One seal has to separate the two air spaces either side of a swinging vane. The chamber is 33 mm in diameter and 25.5 mm high; z = 0 is its middle. Its front edge opens to 34 mm over the last 1.5 mm.

The steel inside is a 19 mm hub with a vane 3 mm thick reaching a radius of 15.2 mm, both 22.9 mm high. Radii of 5 mm join the vane's faces to the hub. Necks of 16.2 mm continue from the hub 0.5 mm into both end walls, whose openings are 17.5 mm in diameter at the chamber. Another seal wipes the hub's steel surface, so that must remain bare.

The vane lands on two fixed stops, from 10.3 to 15.2 mm out from the axis, measured along the vane; at contact, each stop face is 3 mm from the vane's centre plane. The shaft floats 0.05 mm each way along its axis.

Air: 0.15 to 0.6 MPa, unlubricated, greased at assembly, 0 to 60 °C. It must start moving at the lowest pressure. We build 1,500 a year.

Low starting pressure calls for little rubber on the walls, while 0.6 MPa must not fold the seal over. I mould soft nitrile, 60 Shore A, directly onto the steel, which first gets a bonding agent, so no air can pass behind it.

The body is 6 mm thick, which puts 1.5 mm of cushion on the flat of each vane face and meets the stops at the right angle. Less than 13 mm from the axis the steel's root radii thin the cushion, to 0.7 mm at the stops' inner ends. It stays 0.25 mm clear of the walls. Only a lip touches, round three edges: its crest is 0.25 mm wide and its 45 degree flanks support it.

As moulded, the lip stands 0.3 mm beyond the chamber. That covers shrinkage in the cure and the shaft's float. Its front corners follow the chamber's cone, so no gap opens there.

At each end of the hub a collar, 19 mm outside and 16.2 mm inside, ends in a similar lip on the end wall. This closes the path round the hub's ends and leaves its cylindrical face bare. Drag at 0.15 MPa remains to be tested.

CAD program (CadQuery, mm):

```python
"""Vane seal. Rubber on the vane: a cushion on both faces, a lip round three edges, and a collar at each end of the hub. Drawn unsqueezed."""

import cadquery as cq

BORE_D, CHAMBER_H = 33, 25.5
BORE_FLARE, BORE_LEAD = 0.5, 1.5  # a cone of 18 degrees eases the seals in; their front corners follow it
HUB_D = 19
NECK_D = 16.2
VANE_R, VANE_T, VANE_H, VANE_ROOT = 15.2, 3, 22.9, 5  # the steel core
JACKET_T, JACKET_GAP, SQUEEZE = 6, 0.25, 0.3  # the rubber on it, as in its mould; the squeeze covers the cure's shrinkage and the shaft's end float
LIP_W, LIP_FLANK = 0.25, 1  # a narrow crest lets the vane start at 0.15 MPa, and flanks of 45 degrees keep the air from folding it over
JACKET_END = CHAMBER_H / 2 - JACKET_GAP  # from the chamber's middle


def bore_line(beyond=0):
    """The chamber's wall with its lead-in, as (radius, z) points about its middle; a seal stands so far beyond it all round."""
    radius, end = BORE_D / 2 + beyond, CHAMBER_H / 2 + beyond
    return [(radius + BORE_FLARE * (1 + beyond / BORE_LEAD), -end), (radius, BORE_LEAD - CHAMBER_H / 2), (radius, end)]


def chamber_section(beyond):
    end = CHAMBER_H / 2 + beyond
    return [(0, -end), *bore_line(beyond), (0, end)]


def vane_blade(width, beyond):
    """A slice of the chamber along +x."""
    room = cq.Workplane("XZ").polyline(chamber_section(beyond)).close().revolve(360, (0, 0, 0), (0, 1, 0))
    return room.intersect(cq.Workplane().box(BORE_D, width, 2 * CHAMBER_H, centered=(False, True, True)))


def hub_and_vane(height):
    """The steel section of the shaft within the chamber."""
    return (
        cq.Workplane()
        .cylinder(height, HUB_D / 2)
        .union(cq.Workplane().box(VANE_R, VANE_T, height, centered=(False, True, True)))
        .edges("|Z")
        .edges("<X")
        .fillet(VANE_ROOT)
    )


jacket, blade = vane_blade(JACKET_T, -JACKET_GAP), vane_blade(LIP_W + 2 * LIP_FLANK, SQUEEZE)
seal = (
    blade.faces("|Y")
    .edges()
    .chamfer(LIP_FLANK)
    .union(jacket)
    .union(hub_and_vane(2 * JACKET_END))
)

# the collars end in lips that press on the end walls, so that no air passes round the hub's ends
seal = seal.union(cq.Workplane().cylinder(CHAMBER_H + 2 * SQUEEZE, HUB_D / 2))
dish = (
    cq.Workplane("XY")
    .workplane(offset=JACKET_END)
    .circle(HUB_D / 2 - LIP_W - JACKET_GAP - SQUEEZE)
    .extrude(LIP_FLANK, taper=-45)
)
seal = seal.cut(dish).cut(dish.mirror("XY"))

# the shaft's room
seal = seal.cut(hub_and_vane(VANE_H)).cut(cq.Workplane().cylinder(2 * CHAMBER_H, NECK_D / 2))

result = seal
```
